Top half of the body of a 50 g toy quadcopter. It closes the four rotor rings, lets light out all round them, and carries guards and canopy. Datum: centre of the seam with the lower frame, z up.
- Rings: 56 mm outside, 46 mm bore, axes at (±34.5, ±34.5).
- Lower frame: eight 1.4 mm screws from below, tips at z 1.9. Four lie 25.3 mm outward of the rotor axes on the diagonals, four at ±(27.5, -7.6) and ±(7.6, -27.5). Their seats end at z -1.2. Eight locating holes, 1.6 mm deep, lie 26.1 mm from the rotor axes, 60 degrees either side of the outward diagonals. The one at (59.7, 27.7) is 1.85 mm wide, the others 1.35 mm.
- Guards: twelve legs on a 48.2 mm circle per ring. Three are 1.1 mm over corners and must grip; nine are 0.88 mm. The longest end at z 1.3.
- Canopy: four points, 62.4 mm tip to tip, seated at z 2.9. Its hooks stand 25.5 mm from centre and 4.2 mm off the centrelines, on alternate sides (+y at the +x point), ledges at z -1.05. A 2 mm wide key under the +y point, ending 30.9 mm from centre, reaches down to z 1.1.
- Four infrared sleeves lie in the seam on the x and y axes, from 35.0 to 40.7 mm from centre. Each is a 4.4 mm tube with a collar at both ends, 5 mm across and 0.7 mm long.
- Falls of 1.5 m; 200,000 a year.

Light must pass and the part must take falls, so it is translucent PP with 0.8 mm walls. The ring is an open channel facing down, which lets the whole frame pull straight from the mould.

The outer edge is well rounded, and the mouth of each bore has a small radius. Screw bosses reach down to the seats in the lower frame, so tightening clamps plastic on plastic. With pilots of about 1.1 mm, the screws cut their own thread and reach 3.1 mm in. One peg is 1.7 mm thick and seven are 1.2 mm, so the frame closes only one way round.

Each guard leg gets a 1.0 mm socket in its own boss, 2.4 mm deep with a lead-in. That grips 1.1 mm corners by 0.1 mm and leaves the 0.88 mm legs loose. The sockets are held to ±0.03 mm, because the grip depends on it.

The canopy sits in a recess 0.6 mm deep. Four ledges around the opening catch its hooks with 0.15 mm to spare, and a notch at the front takes a key.

The part in FreeCAD (millimetres):

```python
"""Upper frame. Here z = 0 is the ground under the quadcopter's feet; the brief's datum, the seam, lies at z = 27."""

import math
import FreeCAD as App
import Part
from FreeCAD import Vector

ROTOR = 34.5                        # each rotor axis from the middle, in x and in y
ARM = ROTOR * math.sqrt(2)
WALL = 0.8                          # PP mouldings
DRAFT = 1.0
RING_OUT, RING_IN = 28.0, 23.0
SEAM = 27.0
RING_TOP = 30.5
RING_ROUND, NOTCH_R = 3.7, 8.0
RECESS_Z, RECESS_SIDE, RECESS_TIP, RECESS_SLOPE = 29.9, 29.3, 32.2, 65    # seat of the canopy
OPENING_SIDE, OPENING_TIP = 32.2, 29.0
BARREL = [(34.0, 4.3, 4.15, 1.7, 3.1, 3.4), (40.2, 3.7, 3.55, 1.5, 1.8, 3.25), (40.7, 3.3, 3.15, 1.35, 1.55, 3.0)]
NOSE, BARREL_BLEND = BARREL[-1][0], 2.0
SLEEVE_D, SLEEVE_FACE_D, SLEEVE_RIM, SLEEVE_L, SLEEVE_PLAY = 4.4, 5.0, 0.7, 5.7, 0.1
SLEEVE_BACK = NOSE - SLEEVE_L
SCREW_D = 1.4
PILOT = 1.1
BOSS_MEET = 25.8
PILOT_TOP = 29.45
RING_SCREW_R, ARM_SCREW = 25.3, (27.5, -7.6)
PEG_R = 26.1
PEG_ANGLE = 60
PEG_L = 1.3
PEG_SIZES = [1.7] + [1.2] * 7       # the thick one lets the frames close one way round only
SPOKES = 12
LEG_R, LEG_HOLE, LEG_END, LEG_LEAD = 24.1, 1.0, 28.3, 0.3
COLLAR_D, COLLAR_H, LEG_BOSS_D, LEG_BOSS_Z = 1.9, 0.2, 2.2, 27.5
HOOK_X = 25.5
HOOK_Y = 4.2
HOOK_W = 2.5
HOOK_PLAY = 0.1
CATCH_Z = 26.1
HANDS = (1, -1, 1, -1)              # point by point the barbs face anticlockwise and clockwise, so that no twist frees them
KEY_W, KEY_Y, KEY_Z, KEY_PLAY = 2.0, (29.95, 30.9), 28.1, 0.2    # under the front point
BOARD_TURN = 45


def tan(degrees):
    return math.tan(math.radians(degrees))


def polar(r, degrees):
    return r * math.cos(math.radians(degrees)), r * math.sin(math.radians(degrees))


def pos(x, y):
    return App.Placement(Vector(x, y, 0), App.Rotation())


def rot(degrees):
    return App.Placement(Vector(0, 0, 0), App.Rotation(Vector(0, 0, 1), degrees))


def placed(shape, places):
    """A copy of the shape at each place."""
    return [shape.transformed(p.toMatrix()) for p in places]


QUARTERS = [rot(90 * k) for k in range(4)]
SIDES = [q * rot(BOARD_TURN) for q in QUARTERS]                     # x points at a ring
PODS = [s * pos(ARM, 0) * rot(180) for s in SIDES]                  # on the rotor axes, x points at the middle
RINGS = [q * pos(ROTOR, ROTOR) for q in QUARTERS]
LEGS = [r * pos(*polar(LEG_R, 360 * k / SPOKES)) for r in RINGS for k in range(SPOKES)]
RING_SCREWS = [p * pos(-RING_SCREW_R, 0) for p in PODS]
FRAME_SCREWS = RING_SCREWS + [q * pos(ARM_SCREW[0], hand * ARM_SCREW[1]) for q, hand in zip(QUARTERS, HANDS)]
PEGS = [p * pos(*polar(PEG_R, 180 + a)) for p in PODS for a in (-PEG_ANGLE, PEG_ANGLE)]
BARRELS = [q * App.Placement(Vector(0, 0, SEAM), App.Rotation(Vector(0, 1, 0), 90)) for q in QUARTERS]   # z points out of a barrel


def turned(*corners):
    """A solid of revolution about z, from corners (r, z)."""
    points = [Vector(r, 0, z) for r, z in corners]
    face = Part.Face(Part.makePolygon(points + points[:1]))
    return face.revolve(Vector(0, 0, 0), Vector(0, 0, 1), 360)


def post(d, z0, z1, draft=DRAFT):
    """A round post or pin, d across at z0, that narrows toward z1."""
    return turned((0, z0), (d / 2, z0), (d / 2 - abs(z1 - z0) * tan(draft), z1), (0, z1))


def block(x0, x1, y0, y1, z0, z1, draft=0.0):
    """A block with these sides at z0, that narrows toward z1."""
    lean = abs(z1 - z0) * tan(draft)
    x0, x1 = sorted((x0, x1))
    y0, y1 = sorted((y0, y1))
    sections = []
    for z, less in ((z0, 0), (z1, lean)):
        points = [Vector(x0 + less, y0 + less, z), Vector(x1 - less, y0 + less, z),
                  Vector(x1 - less, y1 - less, z), Vector(x0 + less, y1 - less, z)]
        sections.append(Part.makePolygon(points + points[:1]))
    return Part.makeLoft(sections, True, True)


def star_plan(side, tip, corner, z):
    """The four-pointed outline between the rings: side from each rotor axis and tip from the middle, with rounded corners."""
    rotor = Vector(ROTOR, ROTOR, z)
    x = tip - corner
    y = ROTOR - math.sqrt((side + corner) ** 2 - (ROTOR - x) ** 2)
    centre = Vector(x, y, z)
    inward = (rotor - centre) * (1 / (side + corner))
    touch = centre + inward * corner
    middle = centre + (inward + Vector(1, 0, 0)).normalize() * corner
    edges = []
    for q in QUARTERS:
        way = [q.multVec(p) for p in (
            Vector(tip, -y, z), Vector(tip, y, z), middle, touch, rotor + Vector(*polar(-side, 45), 0),
            Vector(touch.y, touch.x, z), Vector(middle.y, middle.x, z), Vector(y, tip, z))]
        edges.append(Part.LineSegment(way[0], way[1]).toShape())
        edges += [Part.Arc(*way[i:i + 3]).toShape() for i in (1, 3, 5)]
    return Part.Wire(edges)


def star(side, tip, z0, z1, corner):
    """The four-pointed plan between the rings, from z0 to z1."""
    return Part.Face(star_plan(side, tip, corner, z0)).extrude(Vector(0, 0, z1 - z0))


def clover(inset, side):
    """Half of the frame's body, above (side 1) or below (-1) the seam, inset from its skin."""
    ring, notch = RING_OUT - inset, NOTCH_R + inset
    start = SEAM - side
    height = side * (1 + RING_TOP - SEAM - inset)
    centre = Vector(ROTOR + math.sqrt((ring + notch) ** 2 - ROTOR ** 2), 0, start)
    rotor = Vector(ROTOR, ROTOR, start)
    touch = rotor + (centre - rotor) * (ring / (ring + notch))
    edges = []
    for q in QUARTERS:
        way = [q.multVec(p) for p in (
            Vector(touch.x, -touch.y, start), Vector(centre.x - notch, 0, start), touch,
            rotor + Vector(*polar(ring, 45), 0), Vector(touch.y, touch.x, start))]
        edges.append(Part.Arc(*way[:3]).toShape())
        edges.append(Part.Arc(*way[2:]).toShape())
    body = Part.Face(Part.Wire(edges)).extrude(Vector(0, 0, height))
    rim = [e for e in body.Edges if abs(e.CenterOfMass.z - start - height) < 0.01]
    body = body.makeFillet(RING_ROUND - inset, rim)
    return body.common(Part.makeBox(200, 200, 10, Vector(-100, -100, SEAM if side > 0 else SEAM - 10)))


def frame_room():
    """The room in the frame: the ring channels and the middle."""
    core = Part.makeCylinder(RING_IN + WALL, 2 * SEAM)
    return clover(WALL, 1).cut(placed(core, [p * rot(180) for p in PODS]))


def barrel():
    """Half of an infrared barrel, pointing along x."""
    sections = []
    for x, waist, shoulder, shoulder_h, top, top_h in BARREL:
        half = [(waist, 0), (shoulder, shoulder_h), (top, top_h)]
        corners = [Vector(x, y, SEAM + h) for y, h in half + [(-y, h) for y, h in half[::-1]]]
        edges = []
        start = corners[0]
        for before, corner, after in zip(corners, corners[1:], corners[2:]):
            a, b = (before - corner).normalize(), (after - corner).normalize()
            angle = a.getAngle(b) / 2
            reach = BARREL_BLEND / math.tan(angle)
            middle = corner + (a + b).normalize() * (BARREL_BLEND / math.sin(angle) - BARREL_BLEND)
            edges.append(Part.LineSegment(start, corner + a * reach).toShape())
            edges.append(Part.Arc(corner + a * reach, middle, corner + b * reach).toShape())
            start = corner + b * reach
        edges.append(Part.LineSegment(start, corners[-1]).toShape())
        edges.append(Part.LineSegment(corners[-1], corners[0]).toShape())
        sections.append(Part.Wire(edges))
    return Part.makeLoft(sections, True, True)


def sleeve_seat():
    """The seat of an infrared sleeve and its two collars, along z; the sleeve's face lies flush with the nose."""
    rear, front, back = SLEEVE_BACK + SLEEVE_RIM + SLEEVE_PLAY, NOSE - SLEEVE_RIM - SLEEVE_PLAY, SLEEVE_BACK - 1.5
    collar, tube = ((d + SLEEVE_PLAY) / 2 for d in (SLEEVE_FACE_D, SLEEVE_D))
    return turned((0, back), (collar, back), (collar, rear), (tube, rear), (tube, front), (collar, front), (collar, NOSE + 0.5), (0, NOSE + 0.5))


def hook_notch(hand):
    return block(HOOK_X - HOOK_W / 2 - 0.2, HOOK_X + HOOK_W / 2 + 0.2, 0, hand * (HOOK_Y + HOOK_PLAY), SEAM - 2, RING_TOP)


def hook_catch(hand):
    face = HOOK_Y + HOOK_PLAY
    return block(HOOK_X - HOOK_W / 2 - 0.7, HOOK_X + HOOK_W / 2 + 0.7, hand * (face - 0.05), hand * (face + 1.1), RECESS_Z, CATCH_Z, 0.7)


def canopy_recess():
    """The shallow seat of the canopy in the upper frame."""
    depth = RING_TOP - RECESS_Z
    sections = [star_plan(RECESS_SIDE - out, RECESS_TIP + out, 1.8 + out, z)
                for z, out in ((RECESS_Z, 0), (RING_TOP + 0.1, (depth + 0.1) * tan(RECESS_SLOPE)))]
    return Part.makeLoft(sections, True, True)


def make_upper_frame():
    room = frame_room()
    room = room.cut(star(RECESS_SIDE - 1.2, RECESS_TIP + 1.2, RECESS_Z - WALL, RECESS_Z, corner=2))
    room = room.cut(placed(block(-2.2, 2.2, -1, 1, RING_TOP, SEAM, DRAFT), RING_SCREWS))
    for place, d in zip(PEGS, PEG_SIZES):
        room = room.cut(placed(post(d + 0.35, RING_TOP, SEAM), [place]))

    mouth = turned((0, SEAM), (RING_IN, SEAM), (RING_IN + 0.04, RING_TOP + 0.02), (RING_IN + 1, RING_TOP + 0.02), (0, RING_TOP + 1))
    lip = [e for e in mouth.Edges if isinstance(e.Curve, Part.Circle) and abs(e.Curve.Radius - RING_IN - 0.04) < 0.001]
    mouth = mouth.makeFillet(0.45, lip)

    frame = clover(0, 1).fuse(placed(barrel(), QUARTERS)).removeSplitter()
    frame = frame.cut(placed(mouth, [p * rot(180) for p in PODS]))
    frame = frame.cut([room, canopy_recess()])
    frame = frame.cut(placed(sleeve_seat(), BARRELS))

    # The opening under the canopy, the catches of its hooks and the notch of its key
    frame = frame.cut(star(OPENING_SIDE, OPENING_TIP, SEAM, RING_TOP, corner=1))
    for point, hand in zip(QUARTERS, HANDS):
        frame = frame.fuse(placed(hook_catch(hand), [point])).removeSplitter()
        frame = frame.cut(placed(hook_notch(hand), [point]))
    frame = frame.cut(block(-KEY_W / 2 - KEY_PLAY, KEY_W / 2 + KEY_PLAY, OPENING_TIP - 1, KEY_Y[1] + KEY_PLAY, KEY_Z, RING_TOP))

    # Screw bosses and pegs
    bosses = Part.makeCompound(placed(post(2 * SCREW_D + 0.08, RING_TOP, BOSS_MEET), FRAME_SCREWS))
    bosses = bosses.common(clover(WALL / 2, 1).fuse(clover(WALL / 2, -1)).removeSplitter())
    frame = frame.fuse(bosses.Solids).removeSplitter()
    frame = frame.cut(placed(post(PILOT + 0.04, BOSS_MEET, PILOT_TOP, 0.7), FRAME_SCREWS))
    pegs = []
    for place, d in zip(PEGS, PEG_SIZES):
        pegs += placed(post(d, SEAM, SEAM - PEG_L, 4), [place])
    frame = frame.fuse(pegs).removeSplitter()

    # Sockets of the cages' legs, each with a lead-in
    hole, rim = LEG_HOLE / 2, RING_TOP + COLLAR_H
    boss = turned((0, LEG_BOSS_Z), (LEG_BOSS_D / 2 - 0.1, LEG_BOSS_Z), (LEG_BOSS_D / 2 - 0.05, RING_TOP - 0.4), (COLLAR_D / 2, RING_TOP - 0.3),
                  (COLLAR_D / 2 - 0.03, rim), (0, rim))
    socket = turned((0, LEG_END), (hole, LEG_END), (hole, rim - LEG_LEAD), (hole + 0.25, rim), (0, rim))
    frame = frame.fuse(placed(boss, LEGS)).removeSplitter()
    return frame.cut(placed(socket, LEGS))


result = make_upper_frame()
Part.show(result)
```
